Four of these on each module, 80,000 a year, connect a sliding steel carrier electrically to the steel walls of its bay. Each clips without tools or fasteners onto a 1 mm thick side wall, through two slots 1.2 mm wide and 5 mm high with 9.7 mm of wall between them, and may stand no more than 1.1 mm proud inside. The gap to the bay's wall is 0.7 mm, but varies from 0 to 1.4 mm as the carrier shifts; the spring must touch throughout, survive being pressed flat, and slide in and out along the wall without catching.

Contact has to last up to a 1.4 mm gap, so the spring is a bow that stands about 2 mm out from the wall when free. It slopes at both ends, so it rides over the bay's edge in either direction.

Being pressed flat settles the thickness. Stainless 301 strip 0.05 mm thick, bent to a 6.5 mm radius at the crown, sees 193,000 x 0.05 / 13 = 740 MPa when flattened, within what hard-rolled spring strip bears. Strip of 0.1 mm would see twice that.

The ends pass through the slots and turn towards each other as 2.2 mm feet behind the wall. As the bow flattens, its legs spread. The slots' outer ends stop them after about 1 mm, while the feet still hold. The strip is 4.5 mm wide for the 5 mm slots. It is sheared from slit coil without scrap and formed on a multi-slide.

The part in OpenSCAD (millimetres):

```openscad
// Grounding spring.

$fn = 360;

SHEET = 1;
FINGER_T = 0.05;
FINGER_W = 4.5;
FINGER_SPAN = 10;
FINGER_RISE = 3.2;
FINGER_CROWN_R = 6.5;  // pressed flat, the bow bears 740 MPa
FINGER_R = 0.25;
FINGER_FOOT = 2.2;
FINGER_PATH = [
    [-SHEET - FINGER_T / 2, -FINGER_SPAN / 2],
    [0.1, -FINGER_SPAN / 2],
    [FINGER_RISE, 0],
    [0.1, FINGER_SPAN / 2],
    [-SHEET - FINGER_T / 2, FINGER_SPAN / 2]
];
// inner bend radius at each point of the path
BEND_R = [FINGER_R, FINGER_R, FINGER_CROWN_R, FINGER_R, FINGER_R];

// arc of radius r that rounds corner p between a and b, counterclockwise
function bend(a, p, b, r) =
    let (
        u = (a - p) / norm(a - p),
        v = (b - p) / norm(b - p),
        turn = acos(-(u * v)),
        centre = p + (u + v) / norm(u + v) * r / cos(turn / 2),
        start = atan2(-u[1], -u[0]) - 90,
        n = ceil(turn * $fn / 360)
    )
    [for (i = [0:n])
        let (angle = start + turn * i / n)
        centre + r * [cos(angle), sin(angle)]];

module middle_line() {
    n = len(FINGER_PATH);
    polygon([
        for (i = [0:n - 1])
            each bend(FINGER_PATH[(i + n - 1) % n], FINGER_PATH[i],
                      FINGER_PATH[(i + 1) % n], BEND_R[i] + FINGER_T / 2)
    ]);
}

// a closed band, bent around its middle line
module finger() {
    difference() {
        offset(delta = FINGER_T / 2) middle_line();
        offset(delta = -FINGER_T / 2) middle_line();
    }
}

// the opening between the two feet
module gap() {
    translate([-SHEET - FINGER_T / 2, 0])
        square([4 * FINGER_T, FINGER_SPAN - 2 * FINGER_FOOT], center = true);
}

linear_extrude(height = FINGER_W, center = true)
    difference() {
        finger();
        gap();
    }
```
